Two of these stand on a turning foot plate and carry the shoulder of a spraying arm between them; 40 are made a year. The shoulder's axis lies 39 mm above the plate. Each piece has its inner face 29 mm from the arm's mid-plane, half a millimetre from the arm's hub. On its outer face sits an oval flange bearing, 38 wide and 62 high, held by two M5 screws 24 mm above and below the axis. The 12 mm pin is pushed through from outside. The foot plate reaches 37 mm behind the axis, and 105 mm out from the mid-plane. When somebody leans on the arm, each bearing pulls up with 200 N; a sideways knock adds 130 N fore or aft. The arm is sprayed with disinfectant.

A bearing stand that is welded to a stainless plate is best folded from the same 304. I use 3 mm, 60 wide and 72 high, which covers the whole bearing.

Fore and aft it is amply strong: 130 N at 39 mm is 5 N m on a 60 mm wide plate, about 3 MPa. Sideways a flat plate would be limp, so both edges are folded outward as gussets. They are 56 mm deep at the foot and taper to 9 mm at the top, and end 85 mm from the mid-plane, still on the foot plate.

Between the bends 46 mm stays flat, enough for the 38 mm bearing.

The pin's hole is 14 mm: the bearing locates the pin, and the sheet only lets it pass. The two screw holes are 6.4 mm for pressed-in M5 nuts, as no spanner fits in the narrow gap beside the arm. The same piece, turned round, serves the other side.

The part in build123d (millimetres):

```python
"""Cheek. Stands on z = 0 with its back on y = 0 and its two gussets toward +y."""

from build123d import *

CLINCH_HOLE = {3: 4.2, 4: 5.4, 5: 6.4, 6: 8.7}
FOOT_Z, FOOT_T = 408, 5
FOOT_TOP = FOOT_Z + FOOT_T
SHOULDER = (-47, 452)
CHEEK_T = 3
CHEEK_W = 60
CHEEK_H = 72
GUSSET = 56
GUSSET_TOP = 9
KFL001 = (12, 48, 38, 5.5, 11.5, 16.5, 7)  # flange bearing: bore, bolt pitch, width, flange, housing and whole height, hole
PIN_PASS = 2
CUT = Mode.SUBTRACT


def bend_radius(t):
    return t if t < 3 else t + 1


def folded(path, t, radius=None):
    """The section of a folded sheet: one face follows the path, and the metal lies to its left."""
    face = [Vector(p) for p in path]
    runs = [(b - a).normalized() for a, b in zip(face, face[1:])]
    pairs = list(zip([runs[0], *runs], [*runs, runs[-1]]))
    back = [p + Vector(-a.Y - b.Y, a.X + b.X) * (t / (1 + a.dot(b))) for p, (a, b) in zip(face, pairs)]
    radius = radius or bend_radius(t)
    with BuildSketch() as section:
        Polygon(*face, *back[::-1], align=None)
        for p, q, (a, b) in list(zip(face, back, pairs))[1:-1]:
            outer, inner = (p, q) if a.cross(b).Z > 0 else (q, p)
            fillet(section.vertices().sort_by_distance(outer)[0], radius + t)
            fillet(section.vertices().sort_by_distance(inner)[0], radius)
    return section.sketch


def drilled(plane, points, d, depth, both=False):
    """Round holes into the piece that is being built, along the plane's normal."""
    extrude(Sketch([(plane * Pos(*p) * Face(Wire.make_circle(d / 2))) for p in points]), depth, dir=plane.z_dir, both=both, mode=CUT)


half, axis = CHEEK_W / 2, SHOULDER[1] - FOOT_TOP
with BuildPart() as cheek:
    with BuildSketch():
        add(folded([(-half, GUSSET), (-half, 0), (half, 0), (half, GUSSET)], CHEEK_T))
    extrude(amount=CHEEK_H)
    with BuildSketch(Plane.YZ):
        Polygon((GUSSET_TOP, CHEEK_H), (GUSSET, 4), (GUSSET, CHEEK_H), align=None)
    extrude(amount=half, both=True, mode=CUT)
    drilled(Plane.XZ, [(0, axis)], KFL001[0] + PIN_PASS, -CHEEK_T)
    drilled(Plane.XZ, [(0, axis + s * KFL001[1] / 2) for s in (-1, 1)], CLINCH_HOLE[5], -CHEEK_T)

result = cheek.part
```
